- In a compressed-air valve drive, a pinion pushes each piston's rack sideways. This part backs the rack against the cylinder wall and slides with it.
- Cylinder: 83 mm bore, greased aluminium.
- Rack: its flat back lies 38 mm from the bore's axis, on a shoe about 17 mm wide. It has two holes, 4.2 mm across and 3 mm deep, 16 mm apart along the stroke. From the midpoint between them the flat runs 15 mm one way and 26 mm the other.
- Load: greatest when the valve jams open and the springs push with 1.9 kN, 14 mm off the axis. About the piston's other guide, 52 mm away, with the teeth's 0.69 kN of thrust at 62 mm, that gives (1.9 × 14 + 0.69 × 62) / 52 = 1.3 kN.
- Travel: 22 mm each way, 60 times a day for ten years.
- Needed: 6,000 a year.

The pad has to fill the gap between a flat and a round wall, and slide there for years. POM runs well on greased aluminium, and 6,000 a year suit a simple injection mould.

- **Outer face.** It is curved to a radius of 41.45 mm, which leaves 0.05 mm to the bore. A flat face would bear on its two long edges only.
- **Size.** At 28 x 16 mm it stays within the short end of the rack's flat. The load spreads to 1,300 N / 448 mm² = 2.9 MPa.
- **Thickness.** It is 3.45 mm in the middle and about 2.7 mm along the edges, even enough to mould without deep sink marks.
- **Pegs.** Two 4 mm pegs carry the pad along with the rack. They are 2.5 mm high in 3 mm holes, so the pad's back takes the load. The cylinder wall keeps them from coming out.
- **Mould.** The sides have 1° of draft, and there are no undercuts.

CAD program (CadQuery, mm):

```python
"""Rack pad."""

import cadquery as cq

PLAY = 0.1  # comes off the shaft
BORE = 83
SHOE = 38
RACK_PAD = (28, 16)
PEG_D = 4
PEG_H = 2.5
PEG_STEP = 16

shaft = (
    cq.Workplane("YZ", origin=(0, 0, -SHOE))
    .circle((BORE - PLAY) / 2)
    .extrude(BORE / 2, both=True)
)
pegs = (
    cq.Workplane("XY")
    .pushPoints([(-PEG_STEP / 2, 0), (PEG_STEP / 2, 0)])
    .circle(PEG_D / 2)
    .extrude(-PEG_H)
)

pad = (
    cq.Workplane("XY")
    .placeSketch(cq.Sketch().rect(*RACK_PAD).vertices().fillet(2))
    .extrude(5, taper=1)
    .intersect(shaft)
    .union(pegs)
)

result = pad
```
